- Joins the drive shaft of a window robot to a ring that carries the cleaning cloth, and lets suction air through. 100,000 a year.
- Datum: the glass, on the shaft's axis.
- Shaft: 8 mm with two flats 6 mm apart, from 8.2 up to 15.7 mm, and an M3 thread in its lower end.
- Screw from below: M3, with a head 2.4 mm high, on a washer 7 x 3.2 x 0.5 mm.
- Above: a bush flange at 17 mm, with a sliding washer 16 x 8.4 x 1.6 mm beneath it.
- A rubber lip rubs at a radius of 50 mm and needs a smooth closed face at 15.5 mm.
- Cloth ring: a wall with an inner radius of 50.1 mm at its top, which lies at 13.5 mm. Six catches, 8 mm wide, rise at a radius of 55.2 mm and hook inward by 0.8 mm just above 15.5 mm.
- The cloth's inner side lies at 3 mm.
- Loads: 27 N from the sliding washer toward the glass; torque up to 2.44 N m. Always wet.

The suction pushes at the hub, and the glass pushes back at the rim, so this is a spoked plate in bending. It is glass-filled nylon, 2 mm thick, with six spokes and a deep rib under each. A spoke carries 27 / 6 = 4.5 N over about 42 mm, which makes some 13 MPa at the rib's lower edge.

Openings between radii of 15 and 39 mm pass the air. Outside them the face is closed, so the lip runs on smooth plastic.

A skirt under the plate centres the ring with about 0.25 mm of play all round. Six notches in the rim take its catches, which hook over the top face, and the notch sides carry the torque.

The hub's socket has two flats for the shaft and a 1.9 mm floor for the screw, whose head stays 0.4 mm clear of the cloth. A shallow recess on top seats the sliding washer. The shaft centres it, with 0.2 mm of play all round against 0.3 mm in the recess.

The part in build123d (millimetres):

```python
"""Wheel."""

import math
from build123d import *

DRAFT = 1  # on all moulded walls, bosses and ribs
RING_R = 50
WHEEL_Z = 13.5
WHEEL_T = 2
WHEEL_R = 57
LATCHES = 6
LATCH_R = 55.2
LATCH_W = 8
SPOKES, AIR_IN, AIR_OUT = 6, 15, 39
HUB_Z, HUB_TOP = 6.3, 15.3
THRUST_WASHER = (16, 8.4, 1.6)
LOWER_BUSH = (8, 12, 8, 16)
SHAFT_FOOT = 8.2
SHAFT_AF = 6


def level(z):
    return Plane.XY.offset(z)


def taper(height, draft=DRAFT):
    return abs(height) * math.tan(math.radians(draft))


def studs(places, d, z0, z1, draft=DRAFT, on=Plane.XY):
    """Round bosses, or the pins of holes: d across at z0, narrowing toward z1."""
    solids = []
    for x, y, *_ in map(tuple, places):
        foot = Plane(on.from_local_coords((x, y, z0)), z_dir=on.z_dir * (1 if z1 > z0 else -1))
        height = abs(z1 - z0)
        solids.append(Solid.make_cone(d / 2, d / 2 - taper(height, draft), height, foot) if draft else Solid.make_cylinder(d / 2, height, foot))
    return solids


def block(x0, x1, y0, y1, z0, z1, draft=DRAFT):
    """A rib or pad that narrows from z0 toward z1."""
    t = taper(z1 - z0, draft)
    ends = [Wire.make_polygon([(x0 + k, y0 + k, z), (x1 - k, y0 + k, z), (x1 - k, y1 - k, z), (x0 + k, y1 - k, z)]) for k, z in ((0, z0), (t, z1))]
    return Solid.make_loft(ends, ruled=True)


centre, top = [(0, 0)], WHEEL_Z + WHEEL_T
with BuildPart() as wheel:
    with BuildSketch(level(WHEEL_Z)):
        Circle(WHEEL_R)
        with PolarLocations(LATCH_R + 2.8, LATCHES):
            Rectangle(6, LATCH_W + 0.4, mode=Mode.SUBTRACT)  # notches that drive the ring by its latches
        with BuildSketch(mode=Mode.SUBTRACT) as openings:
            Circle(AIR_OUT)
            Circle(AIR_IN, mode=Mode.SUBTRACT)
            with PolarLocations(0, SPOKES // 2):
                Rectangle(2 * WHEEL_R, 8, mode=Mode.SUBTRACT)
            fillet(openings.vertices(), 2)
    extrude(amount=WHEEL_T)
    add(studs(centre, 2 * RING_R - 0.3, WHEEL_Z, WHEEL_Z - 5))
    add(studs(centre, 2 * RING_R - 4, WHEEL_Z - 6, WHEEL_Z), mode=Mode.SUBTRACT)
    add([Rot(0, 0, k * 360 / SPOKES) * block(5, RING_R - 1, -0.8, 0.8, WHEEL_Z, WHEEL_Z - 4.5) for k in range(SPOKES)])
    add(studs(centre, 13.5, WHEEL_Z, HUB_Z))
    add(studs(centre, THRUST_WASHER[0] + 0.6, top + 0.1, HUB_TOP), mode=Mode.SUBTRACT)
    with BuildSketch(level(SHAFT_FOOT)):
        Circle(LOWER_BUSH[0] / 2 + 0.03)
        Rectangle(12, SHAFT_AF + 0.1, mode=Mode.INTERSECT)
    extrude(amount=HUB_TOP - SHAFT_FOOT, mode=Mode.SUBTRACT)
    add(studs(centre, 3.4, HUB_Z - 1, SHAFT_FOOT + 1, 0), mode=Mode.SUBTRACT)

result = wheel.part
```
